A ceiling-hung robot needs a ring that closes the foot of its base round the shoulder reducer and carries a sliding crash stop. Measured from the shoulder axis and the base's flat underside, the base is 230 mm across and offers six M6 threads at radius 106, at ±45°, ±90° and ±135° from straight ahead. A boss and the reducer's flange, up to 177 mm across, fill the middle, and the arm's lug sweeps 18 mm below the underside. The stop is a pair of curved brass plates, 18 mm wide at radius 101: a 3 mm one below and a 6 mm one above, clamped on the ring by two M8 bolts at ±174.25°. In a crash they must slide 28° either way under up to 15 kN, and neither may stand proud. 400 a year, indoors.

The slide needs a flat steel track inside the ring's own thickness. Adding it up gives the plate: a 4 mm groove below for the 3 mm brass, a 5 mm web, and a 7 mm groove above for the 6 mm brass, 16 mm in all, which leaves 2 mm over the arm's lug.

I laser-cut the ring from S235 plate and mill it from both sides. The grooves are 19 mm wide, so the brass has 0.5 mm each side, and a 9 mm slot lets the M8 bolts travel. Grooves and slot run 28° past both bolts, and their ends are the last positive stop. The web's faces stay unpainted, because paint would change the friction.

The 178 mm bore clears the boss by 0.5 mm all round. Six counterbores, 7 mm deep, sink the M6 heads out of the arm's way. The lower outside edge has a 4 mm bevel.

The model, in build123d:

```python
"""Foot ring. Surrounds the reducer's flange and carries the sliding stop of J1, the shoulder.

x points straight ahead from the shoulder axis; z runs up from the ring's lower face, 16 mm below the base's underside.
"""

import math
from typing import NamedTuple
from build123d import *

PITCH = {3: 0.5, 4: 0.7, 5: 0.8, 6: 1, 8: 1.25, 10: 1.5, 12: 1.75}  # ISO 261 coarse threads
CLEAR = {3: 3.4, 4: 4.5, 5: 5.5, 6: 6.6, 8: 9}  # ISO 273 clearance holes
WAYS = {"+X": (1, 0, 0), "-X": (-1, 0, 0), "+Y": (0, 1, 0), "-Y": (0, -1, 0), "+Z": (0, 0, 1), "-Z": (0, 0, -1)}
CENTRE = ((0, 0),)
CUT = Mode.SUBTRACT
LEAD_IN = 0.5


def polar(r, angle, about=(0, 0)):
    return about[0] + r * math.cos(math.radians(angle)), about[1] + r * math.sin(math.radians(angle))


def both_sides(*points):
    return [(x, side * y) for x, y in points for side in (1, -1)]


class Holes(NamedTuple):
    """Like holes, entered from the side `way` at `level`; points are in the other two coordinates."""
    kind: str  # drill, flat (a counterbore), ream, tap, tap through, or seat (bored, with a lead-in)
    d: float
    way: str
    level: float
    depth: float
    points: tuple = CENTRE

    def places(self, above=0):
        k, out = "XYZ".index(self.way[1]), Vector(WAYS[self.way])
        return [Plane(Vector(*p[:k], self.level, *p[k:]) + out * above, x_dir=(k > 0, k == 0, 0), z_dir=out).location for p in self.points]


class Reducer(NamedTuple):
    flange: float
    flange_t: float
    bolt_circle: float
    screw: int
    body: float
    depth: float
    output: float
    output_z: float
    output_circle: float
    shaft: float
    bore: float
    input: float
    input_z: float
    input_circle: float


J1_RANGE = 165
J1_STOP = J1_RANGE + 1
J1_REDUCER = Reducer(flange=175, flange_t=14, bolt_circle=158, screw=6, body=140, depth=40, output=118, output_z=30, output_circle=88, shaft=55, bore=46, input=64, input_z=48, input_circle=55)
BASE_FOOT = 112
FOOT_R = 115
FOOT_SEAM, FOOT_BEVEL = 128, 4
FOOT_TAPS = Holes("tap", 6, "-Z", FOOT_SEAM, 13, both_sides(*[polar(106, angle) for angle in (45, 90, 135)]))
J1_LUG = (91, 128, 6, 110)  # from, to, half width, top
J1_STOP_R, SLIDE_TRAVEL, SLIDE_WIDTH, SLIDE_PLAY = 101, 28, 18, 1  # the travel is in degrees each way
SHOE_T, SLIDE_NUT_T = 3, 6
STOP_SLEEVE = (17, 8)
J1_BOLT_ANGLE = J1_STOP + math.degrees(math.asin((J1_LUG[2] + STOP_SLEEVE[0] / 2) / J1_STOP_R))
J1_STOP_TAPS = Holes("tap through", 8, "-Z", 0, SLIDE_NUT_T, both_sides(polar(J1_STOP_R, J1_BOLT_ANGLE)))


def disc(d, z0, z1, at=CENTRE, mode=Mode.ADD):
    with Locations(*[(x, y, (z0 + z1) / 2) for x, y in at]):
        Cylinder(d / 2, abs(z1 - z0), mode=mode)


def outline(*corners):
    """A polygon; a corner (u, v, r) is rounded."""
    with BuildSketch() as shape:
        add(Face(Wire.make_polygon([c[:2] for c in corners])))
        for u, v, r in (c for c in corners if len(c) > 2):
            fillet(shape.vertices().sort_by_distance((u, v, 0))[0], r)
    return shape.sketch


def slab(sketch, start, end, mode=Mode.ADD, plane=Plane.XY, taper=0):
    extrude(plane.offset(start) * sketch, amount=abs(end - start), dir=plane.z_dir * math.copysign(1, end - start), taper=taper, mode=mode)


def drill(*patterns):
    for h in patterns:
        r = h.d / 2
        profile = [(r + LEAD_IN, 0), (r, -LEAD_IN), (r, -h.depth)] if h.kind == "seat" else [(r, 0), (r, -h.depth)]
        if h.kind in ("tap", "ream"):  # the drill goes on under a blind thread or reamed seat
            core, extra = (r - PITCH[h.d] / 2, 3 * PITCH[h.d]) if h.kind == "tap" else (r - 0.1, 1)
            profile += [(core, -h.depth), (core, -h.depth - extra)]
        cutter = Solid.revolve(Plane.XZ * outline((0, 0), *profile, (0, profile[-1][1])).face(), 360, Axis.Z)
        add([place * cutter for place in h.places()], mode=CUT)


def clearance(taps, way, level, depth):
    return Holes("drill", CLEAR[taps.d], way, level, depth, taps.points)


J1_BOSS = J1_REDUCER.flange + 2
FOOT_T, FOOT_BORE = FOOT_SEAM - BASE_FOOT, J1_BOSS + 1
FOOT_HOLES = (Holes("flat", 12, "-Z", 0, 7, FOOT_TAPS.points), clearance(FOOT_TAPS, "-Z", 0, FOOT_T))
SLIDE_WEB = (SHOE_T + SLIDE_PLAY, FOOT_T - SLIDE_NUT_T - SLIDE_PLAY)  # its lower and upper face, which stay bare
SHOE_HOLES = clearance(J1_STOP_TAPS, "-Z", 0, SHOE_T)


def stop_arc(width, travel=0):
    """A curved slot through both stop bolts of J1, and so many degrees past them."""
    ends = both_sides(polar(J1_STOP_R, J1_BOLT_ANGLE - travel))
    with BuildSketch() as shape:
        SlotArc(Edge.make_three_point_arc(ends[0], (-J1_STOP_R, 0), ends[1]), width)
    return shape.sketch


def slide_groove():
    return stop_arc(SLIDE_WIDTH + SLIDE_PLAY, SLIDE_TRAVEL)


def slide_slot():
    return stop_arc(SHOE_HOLES.d, SLIDE_TRAVEL)


with BuildPart() as foot:
    disc(2 * FOOT_R, 0, FOOT_T)
    chamfer(foot.edges().sort_by(Axis.Z)[0], FOOT_BEVEL)
    disc(FOOT_BORE, 0, FOOT_T, mode=CUT)
    slab(slide_groove(), 0, SLIDE_WEB[0], CUT)
    slab(slide_groove(), SLIDE_WEB[1], FOOT_T, CUT)
    slab(slide_slot(), *SLIDE_WEB, CUT)
    drill(*FOOT_HOLES)

result = foot.part
```
